- Job: hold a navigation scanner level above the main plate of an indoor robot.
- Datum: the plate's top face, directly under the scanner's axis (mm).
- Scanner: 0.19 kg, base 56 × 56, underside at z = 73.1. M3 threads at (±20, ±20). A plug 10 across sticks out 5 below its middle.
- Its 4 mm cable must leave toward +x, under the scanner.
- Plate: M4 threads at (±20, ±47), screwed from above.
- Shock when the robot crosses a sill: 5 g in any direction, so about 9 N.
- Inside a closed body, dry, 0 to 40 °C.
- 100 a year.

The scanner needs a small table 73 mm up, open underneath for plug and cable. One strip of 5052-H32 sheet, 1.9 mm thick and 64 mm wide, bent into a hat, does this with four bends and no joint. The alloy takes the 2 mm inner radius. A milled block would remove nearly all its metal.

The legs are 72 mm apart outside, so the 56 mm base sits on the flat between the bends. The feet reach out to ±56 mm, which puts the M4 heads 5 mm clear of the bend. The ends stay open, and the cable leaves there. A 20 mm hole clears the plug.

With 9 N across the legs, each sees about 4.6 × 73 / 2 = 170 N·mm. On a section modulus of 64 × 1.9² / 6 = 38 mm³ that is under 5 MPa. Foot holes of 5 mm let the scanner be centred before tightening.

CAD program (build123d, mm):

```python
"""Lidar riser."""

from functools import cache
from build123d import *

rim_z = 246
plate_t = 7.94
floor_z = rim_z + plate_t
sheet_t, sheet_r = 1.9, 2
lidar_z = 327
riser_w, riser_span, riser_foot = 64, 72, 56
riser_screws = [(x, y) for x in (-20, 20) for y in (-47, 47)]
lidar_screws = [(x, y) for x in (-20, 20) for y in (-20, 20)]
clearance = {2.5: 2.9, 3: 3.4, 4: 4.5, 5: 5.5, 6: 6.6}


def hat(span, rise, foot, t=sheet_t, r=sheet_r):
    """A bent hat across y: span outside its legs, rise to its top, feet out to +-foot."""
    a = span / 2
    half = [(foot, 0), (foot, t), (a, t), (a, rise), (0, rise), (0, rise - t), (a - t, rise - t), (a - t, 0)]
    with BuildSketch(Plane.YZ) as sketch:
        Polygon(*half, align=None)
        for corner, radius in ((half[2], r), (half[6], r), (half[3], r + t), (half[7], r + t)):
            fillet(sketch.vertices().sort_by_distance((*corner, 0))[0], radius)
        mirror(about=Plane.YZ)
    return sketch.sketch


def rounds(points, d, z0, z1, plane=Plane.XY, mode=Mode.ADD):
    with Locations(plane), Locations(*[(x, y, (z0 + z1) / 2) for x, y in points]):
        Cylinder(d / 2, abs(z1 - z0), mode=mode)


def drill(points, d, z0, z1, plane=Plane.XY):
    rounds(points, d, z0, z1, plane, Mode.SUBTRACT)


O = [(0, 0)]
riser_h = lidar_z - floor_z


@cache
def make_lidar_riser():
    with BuildPart() as p:
        extrude(hat(riser_span, riser_h, riser_foot), riser_w / 2, both=True)
        drill(riser_screws, 5, 0, sheet_t)
        drill(lidar_screws, clearance[3], riser_h - sheet_t, riser_h)
        drill(O, 20, riser_h - sheet_t, riser_h)
    return p.part


result = make_lidar_riser()
```
